Please design the propeller that turns anticlockwise, seen from above, for a 166 g camera quadcopter. We need 200,000 a year, and it's the piece that buyers break most.

It must lift 0.41 N at 4,850 rpm and 0.59 N at 5,900 rpm, on at most 7 N mm.

Heights count from the seat on its stem. The stem has a 6.2 mm shoulder, then a 3.8 mm square, 3.4 mm high with 0.6 mm corner radii, drilled for a 1.4 x 4 mm screw with a 2.7 mm head. A decorative cap closes the hub; its spigot is 8.4 mm across and 1.8 mm long, with a ring 0.08 mm proud, 1.1 mm down. The buyer must be able to lever the cap off.

A fixed motor cover reaches to 2.2 mm below the seat, out to a radius of 17 mm, and the rotor can drop by 0.4 mm. Neighbouring rotor axes are 180 mm apart.

Low power calls for a large, slow disc, so I use 135 mm, which leaves 45 mm to the next propeller. Polypropylene bends where a stiffer plastic would snap.

The two blades are cambered aerofoils, widest (18.4 mm) at a radius of 24 mm. Their slope falls from 0.39 at 12 mm to 0.25 near the tip, since the tip moves faster. They thin from 1.5 mm at the hub to 0.85 mm where the tip's rounding starts. The trailing edge stays 0.3 mm thick and the tips are blunt and rounded, which fills well and is kinder to fingers.

Each blade lifts 0.3 N about 40 mm from the hub. At its root, some 8 x 1.4 mm, that bends it with about 5 MPa.

The blades leave the hub 3.3 mm above the seat, so their low edges pass over the motor cover.

The hub has a square socket, a 0.9 mm web under the screw's head, and a grooved 8.4 mm recess for the cap, with two notches for prying. A ring-shaped hollow from above keeps its walls even.

CAD program (FreeCAD, mm):

```python
"""Anticlockwise propeller."""

import math
import FreeCAD as App
import Part
from FreeCAD import Vector

RIB_DRAFT = 0.6
PLAY = 0.1
LEAD_IN = 0.3
CLEAR_D = 1.6
STEM_D = 6.2
SQUARE, SQUARE_H = 3.8, 3.5
HUB_D, HUB_H, HUB_RECESS_D, HUB_WEB = 10.6, 6.6, 8.4, 0.9
DOME_RING = 0.08
DOME_RING_DOWN = 1.1
PRY_NOTCH = (2.2, 0.5)
PROPELLER_D = 135
BLADE = ((3, 3.3, 0.52, 1.5), (12, 3.6, 0.39, 1.15), (24, 3.9, 0.32, 0.95), (45, 4.4, 0.28, 0.9), (69, 4.9, 0.25, 0.85))
BLADE_CAMBER = 0.009
BLADE_EDGE = 0.3
BLADE_TIP = 3.5
BLADE_NOSE, BLADE_TAIL = 0.15, 0.25  # the shares of the chord over which the section swells and thins
BLADE_CHORDS = ((0, 6.2), (3.5, 7), (12, 13.4), (24, 18.4), (40, 17.2), (62, 12.6), (90, 6))  # radius, chord before the tip is rounded


def outline(xs, ys, z, radius=0):
    """A rectangular wire at a height, with its corners rounded if a radius is given."""
    (x0, x1), (y0, y1) = xs, ys
    if not radius:
        return Part.makePolygon([Vector(x0, y0, z), Vector(x1, y0, z), Vector(x1, y1, z), Vector(x0, y1, z), Vector(x0, y0, z)])
    centres = [(x1 - radius, y1 - radius), (x0 + radius, y1 - radius), (x0 + radius, y0 + radius), (x1 - radius, y0 + radius)]
    arcs = [Part.makeCircle(radius, Vector(x, y, z), Vector(0, 0, 1), 90 * k, 90 * k + 90) for k, (x, y) in enumerate(centres)]
    lines = [Part.makeLine(a.Vertexes[-1].Point, b.Vertexes[0].Point) for a, b in zip(arcs, arcs[1:] + arcs[:1])]
    return Part.Wire([edge for pair in zip(arcs, lines) for edge in pair])


def block(xs, ys, start, end, taper=RIB_DRAFT, radius=0):
    """A rib or pad with draft: it spans xs and ys at its start, and narrows toward its end."""
    inset = abs(end - start) * math.tan(math.radians(taper))
    narrow_xs, narrow_ys = (xs[0] + inset, xs[1] - inset), (ys[0] + inset, ys[1] - inset)
    narrow_radius = radius - inset if radius else 0
    return Part.makeLoft([outline(xs, ys, start, radius), outline(narrow_xs, narrow_ys, end, narrow_radius)], True, True)


def about(middle, size):
    return middle - size / 2, middle + size / 2


def turned(points):
    """A solid of revolution about z, from the corners of its half section (radius, height)."""
    corners = [Vector(r, 0, z) for r, z in points]
    section = Part.Face(Part.makePolygon(corners + corners[:1]))
    return section.revolve(Vector(0, 0, 0), Vector(0, 0, 1), 360)


def slopes(rows):
    rates = [[(v - u) / (b[0] - a[0]) for u, v in zip(a[1:], b[1:])] for a, b in zip(rows, rows[1:])]
    flat = [0] * len(rates[0])
    return [flat, *([2 * p * q / (p + q) if p * q > 0 else 0 for p, q in zip(a, b)] for a, b in zip(rates, rates[1:])), flat]


def sizes(rows, at):
    """The sizes of a table at any station, on smooth curves through its rows that start and end level."""
    k = min(max(sum(r[0] <= at for r in rows) - 1, 0), len(rows) - 2)
    step = rows[k + 1][0] - rows[k][0]
    t = min(max((at - rows[k][0]) / step, 0), 1)
    return [(1 + 2 * t) * (1 - t) ** 2 * a + t * t * (3 - 2 * t) * b + step * t * (1 - t) * ((1 - t) * p - t * q)
            for a, b, p, q in zip(rows[k][1:], rows[k + 1][1:], *slopes(rows)[k:k + 2])]


def blade_height(r, hand, y):
    """The height of a blade's cambered middle line. The leading edge is the high one."""
    middle, slope, _ = sizes(BLADE, r)
    return middle + hand * slope * y - BLADE_CAMBER * y * y


def spline(points):
    """A smooth edge through points, with evenly spaced parameters."""
    curve = Part.BSplineCurve()
    curve.interpolate(Points=points, Parameters=[float(k) for k in range(len(points))])
    return curve.toShape()


def blade_section(r, hand):
    """A thin cambered aerofoil: an elliptic nose, and a tail that thins to the trailing edge. Toward the tip it shrinks along an ellipse."""
    rounding = math.sqrt(1 - (max(r - PROPELLER_D / 2 + BLADE_TIP, 0) / (BLADE_TIP + 0.03)) ** 2)
    chord, thick, count = sizes(BLADE_CHORDS, r)[0] * rounding, sizes(BLADE, r)[2] * (0.5 + 0.5 * rounding), 16
    half = lambda x: (thick * math.sqrt(1 - max(1 - x / BLADE_NOSE, 0) ** 2) - (thick - BLADE_EDGE) * max(1 - (1 - x) / BLADE_TAIL, 0) ** 2) / 2
    row = [(hand * chord * (0.5 - x), half(x)) for x in ((k / count) ** 2 * (2 - k / count) for k in range(count + 1))]
    back, face = ([Vector(r, y, blade_height(r, hand, y) + skin * t) for y, t in row] for skin in (1, -1))
    return Part.Wire([spline(back), Part.makeLine(back[-1], face[-1]), spline(face)])


def blade_stations():
    """The radii of a blade's sections, which close up toward its tip."""
    root, count = BLADE[0][0], 24
    return [root + (PROPELLER_D / 2 - root) * math.sin(math.pi / 2 * k / count) for k in range(count + 1)]


def cap_ring(radius, top):
    """The ring on a hub cap's spigot, or its groove in the hub: three corners from below, under that top."""
    return [(radius, top - DOME_RING_DOWN - 0.4), (radius + DOME_RING, top - DOME_RING_DOWN), (radius, top - DOME_RING_DOWN + 0.4)]


hand = 1

blade = Part.makeLoft([blade_section(r, hand) for r in blade_stations()], True, False, False, 8)
hub = HUB_D / 2
propeller = turned([(0, 0), (hub - 0.06, 0), (hub, HUB_H / 2), (hub - 0.06, HUB_H), (0, HUB_H)])
propeller = propeller.fuse([blade, blade.rotated(Vector(0, 0, 0), Vector(0, 0, 1), 180)])
floor, recess = SQUARE_H + HUB_WEB, HUB_RECESS_D / 2
propeller = propeller.cut(turned([(0, floor), (recess, floor), *cap_ring(recess, HUB_H), (recess, HUB_H - LEAD_IN), (recess + 0.15, HUB_H), (0, HUB_H)]))
propeller = propeller.cut(block(about(0, HUB_D + 1), about(0, PRY_NOTCH[0]), HUB_H, HUB_H - PRY_NOTCH[1]))  # to lever the cap off
propeller = propeller.cut(turned([(STEM_D / 2, floor), (recess, floor), (recess - 0.05, HUB_WEB), (STEM_D / 2 + 0.05, HUB_WEB)]))  # cored from above
propeller = propeller.cut(block(about(0, SQUARE + PLAY), about(0, SQUARE + PLAY), 0, SQUARE_H, radius=0.6))
propeller = propeller.cut(Part.makeCylinder(CLEAR_D / 2, HUB_H))

result = propeller
Part.show(result)
```
